This plate holds the pilot's camera in the nose of a small quadcopter, looking 8 degrees upwards. It stands between two 1.5 mm decks whose facing sides are 33 mm apart.

Each deck has two slots, 7.3 x 1.9 mm, at x = ±7 from the centre line. The upper pair lies 4.85 mm further back than the lower. A rubber pad, 6 mm across and 1.5 mm thick, sits under the upper deck between its slots and should press the plate down.

The camera's face is 28 x 26 mm and lies against the back. Its 14.0 mm lens holder comes through, 1 mm below the plate's middle. Two M2 screws stand at (-8, -8) and (8, 8) from the lens axis. The camera weighs 15 g. We need 1,000 a year, fitted without extra fasteners to the decks.

The decks already have slots, so the plate locks in with tabs and needs no brackets. It carries only 15 g, and 1.5 mm phenolic laminate is enough, routed to 30 mm wide.

The tabs are 6 mm wide and reach 1.5 mm into the decks. Leaning by 8 degrees, a tab needs 1.5 / cos 8° + 1.5 x tan 8° = 1.73 mm of the 1.9 mm slot.

The shoulders are 33.0 mm apart along the plate. Tilted, that takes 32.85 mm of the 33 mm bay, so the decks close without bending it. The pad takes up the play: it sits in a 1 mm deep notch between the upper tabs and is squeezed by about a sixth.

Small round reliefs beside the tabs let the shoulders sit flat in spite of the cutter's radius. The lens hole is 14.2 mm, and the screw holes are 2.2 mm.

The model, in FreeCAD:

```python
"""Camera plate."""

import math
import FreeCAD as App
import Part
from FreeCAD import Vector

DECK_T = 1.5
STANDOFF_L = 33
M2_CLEAR = 2.2
CAMERA_TILT = 8
CAMERA_DROP = 1
CAMERA_PLAY = 0.15
CAMERA_PLATE_W = 30
CAMERA_SCREWS = [(-8, -8), (8, 8)]
LENS_HOLE_D = 14.2
TAB_X = 7
TAB_W = 6
TAB_RELIEF = 1
CORNER_R = 1.5
TAB_R = 0.4

Z = Vector(0, 0, 1)


def line(x1, y1, x2, y2):
    return Part.makeLine(Vector(x1, y1, 0), Vector(x2, y2, 0))


def arc(x, y, r, start, end):
    return Part.makeCircle(r, Vector(x, y, 0), Z, start, end)


tilt = math.radians(CAMERA_TILT)
height = (STANDOFF_L - CAMERA_PLAY) / math.cos(tilt) - DECK_T * math.tan(tilt)  # its shoulders lie between the decks

side = CAMERA_PLATE_W / 2
top = height / 2
tip = top + DECK_T
corner_x = side - CORNER_R
corner_y = top - CORNER_R
relief_x = TAB_X + TAB_W / 2 + TAB_RELIEF
notch_x = TAB_X - TAB_W / 2 - TAB_RELIEF


def tab(x):
    left, right = x - TAB_W / 2, x + TAB_W / 2
    return [
        line(right, top, right, tip - TAB_R),
        arc(right - TAB_R, tip - TAB_R, TAB_R, 0, 90),
        line(right - TAB_R, tip, left + TAB_R, tip),
        arc(left + TAB_R, tip - TAB_R, TAB_R, 90, 180),
        line(left, tip - TAB_R, left, top),
    ]


# right side and upper edge, from right to left
half = [
    line(side, -corner_y, side, corner_y),
    arc(corner_x, corner_y, CORNER_R, 0, 90),
    line(corner_x, top, relief_x + TAB_RELIEF, top),
    arc(relief_x, top, TAB_RELIEF, 180, 360),  # cutter reliefs beside the tabs
]
half += tab(TAB_X)
half += [
    arc(notch_x, top, TAB_RELIEF, 270, 360),  # the upper notch takes the rubber pad
    line(notch_x, top - TAB_RELIEF, -notch_x, top - TAB_RELIEF),
    arc(-notch_x, top, TAB_RELIEF, 180, 270),
]
half += tab(-TAB_X)
half += [
    arc(-relief_x, top, TAB_RELIEF, 180, 360),
    line(-relief_x - TAB_RELIEF, top, -corner_x, top),
    arc(-corner_x, corner_y, CORNER_R, 90, 180),
]

# the left side and lower edge are the same, turned by 180 degrees
outline = half + [e.rotated(Vector(0, 0, 0), Z, 180) for e in half]
plan = Part.Face(Part.Wire(outline))
plate = plan.extrude(Vector(0, 0, DECK_T))

holes = [Part.makeCylinder(LENS_HOLE_D / 2, DECK_T + 2, Vector(0, -CAMERA_DROP, -1))]
for x, y in CAMERA_SCREWS:
    holes.append(Part.makeCylinder(M2_CLEAR / 2, DECK_T + 2, Vector(x, y - CAMERA_DROP, -1)))

result = plate.cut(holes)
Part.show(result)
```
